A toy fish's orange head has two holes edged by lids, and white eyeballs must bulge through them. With x from the nose, y from the middle plane and z from the floor, each hole spans about y 9.6 to 27.5 and z 44.6 to 63.8. The lids' inner faces are spheres of 22.9 mm radius about (37.7, ±5.5, 51.4); their outer faces would have 24.8. Between the eyes a post of the head ends at x 17.6, z 54.5, with a pilot for a 2.3 mm tapping screw. Behind each eye, at (y ±16, z 53.5), a rigid prop ends at x 22.1. A child's finger may push an eye in with 30 N, and the eyes must not come out forward. There are 200,000 fish a year, and assembly time counts.

To save handling, both eyes are one white ABS moulding, joined by a bar 1.3 mm thick behind the bridge of the nose. A single screw holds it.

The balls have a radius of 24.2 mm, so they sit 0.6 mm below the lids' outer surface. They are hollowed to a wall of about 1.5 mm.

Round most of each ball runs a flange that reaches 1.3 mm behind the edge of the hole. It lies 0.1 mm from the lid and keeps the eye from coming out, whatever the screw does.

Against a finger, the thin bar would simply bend. Each ball therefore has a 2.6 mm post at its back that ends 0.1 mm from the prop. 30 N on its 5.3 mm² is 5.7 MPa. Posts, hollows and bar all face rearward, so the core forms them without slides.

The model, in CadQuery:

```python
"""Eyes."""

import math
import cadquery as cq

WALL = 1.5
DRAFT = 1.0
CLEAR_D = 2.6
SCREW_FLOOR = 1.3
HEAD_WALL = 2.2
EYE_AT, EYE_YAW, EYE_PITCH = (21.2, 17.9, 55.4), 37, 11
EYE_R = 13.2
EYE_BULGE = 3.8
EYE_WINDOW = [(9.6, 56.2), (12, 61.8), (18, 63.8), (24.2, 61.9), (27.5, 56.6), (26.7, 50.1), (23.9, 45.9), (19.9, 44.6), (15.2, 45.4),
              (10.8, 50.6)]  # y and z, under the lid
EYE_SCREW_Z, EYE_BAR_X, EYE_BAR = 54.5, 17.6, ((-10.6, 10.6), (51.7, 57.3))
EYE_FLANGE, EYE_PROP, EYE_PROP_X = 1.3, (16, 53.5), 22  # each ball is held between its lids and the prop behind it


def step(at, length, angle):
    return at[0] + length * math.cos(math.radians(angle)), at[1] + length * math.sin(math.radians(angle))


def bearing(a, b):
    return math.degrees(math.atan2(b[1] - a[1], b[0] - a[0]))


FORE = (-1, 0, 0)


def post(at, d, length, way, draft):
    """A boss, pin or hole: d across at its foot, narrowing by the draft."""
    top = d / 2 - length * math.tan(math.radians(draft))
    return cq.Workplane(obj=cq.Solid.makeCone(d / 2, top, length, cq.Vector(*at), cq.Vector(*way)))


def both(shape):
    """The shape and its twin on the other side of the fish."""
    return shape.mirror("XZ", union=True)


def eye_axis():
    yaw, pitch = math.radians(EYE_YAW), math.radians(EYE_PITCH)
    return cq.Vector(-math.cos(yaw) * math.cos(pitch), math.sin(yaw) * math.cos(pitch), math.sin(pitch))


def eyeball(under=0.0, stalk=0.0):
    """The cap of an eye, that far under the lid; stalk takes more of the ball behind it."""
    radius = (EYE_R ** 2 + EYE_BULGE ** 2) / (2 * EYE_BULGE)
    centre = cq.Vector(*EYE_AT) - eye_axis() * (radius - EYE_BULGE)
    back = radius - EYE_BULGE - 3.5
    front = cq.Workplane(origin=(centre + eye_axis() * (back - stalk)).toTuple()).cylinder(
        2 * radius, 1.5 * radius, direct=eye_axis(), centered=(True, True, False))
    return cq.Workplane(origin=centre.toTuple()).sphere(radius - under).intersect(front)


def eye_window(shrink=0.0):
    def ring(x, by):
        middle = (EYE_AT[1], EYE_AT[2] - 2)
        points = [cq.Vector(x, *step(p, by, bearing(p, middle))) for p in EYE_WINDOW]
        edge = cq.Edge.makeSpline(points, periodic=True, parameters=list(range(len(points) + 1)))
        return cq.Wire.assembleEdges([edge])

    return cq.Workplane(obj=cq.Solid.makeLoft([ring(8, shrink + 0.4), ring(38, shrink - 0.4)], True))


def eye_flange():
    """The step of an eyeball that lies behind the edges of the lids."""
    return eyeball(HEAD_WALL - 0.2).intersect(eye_window(-EYE_FLANGE))


def make_eyes():
    """Both eyeballs on one bar, which is screwed on behind the bridge of the nose."""
    (y0, y1), (z0, z1) = EYE_BAR
    ball = eyeball(0.6).intersect(eye_window(0.2)).union(eye_flange())
    bar = cq.Workplane(origin=(EYE_BAR_X, y0, z0)).box(SCREW_FLOOR, y1 - y0, z1 - z0, centered=False)
    hollow = (
        eyeball(0.6 + WALL, 4).intersect(eye_window(WALL))
        .union(eyeball(HEAD_WALL + 1.1, 4).intersect(eye_window()))
    )
    prop = post((EYE_PROP_X, *EYE_PROP), 2.6, 8, FORE, -DRAFT).intersect(eyeball(1.3, 8))
    screw = cq.Workplane("YZ", origin=(10, 0, EYE_SCREW_Z)).circle(CLEAR_D / 2).extrude(12)
    return both(ball).union(bar).cut(both(hollow)).union(both(prop)).cut(screw)


result = make_eyes()
```
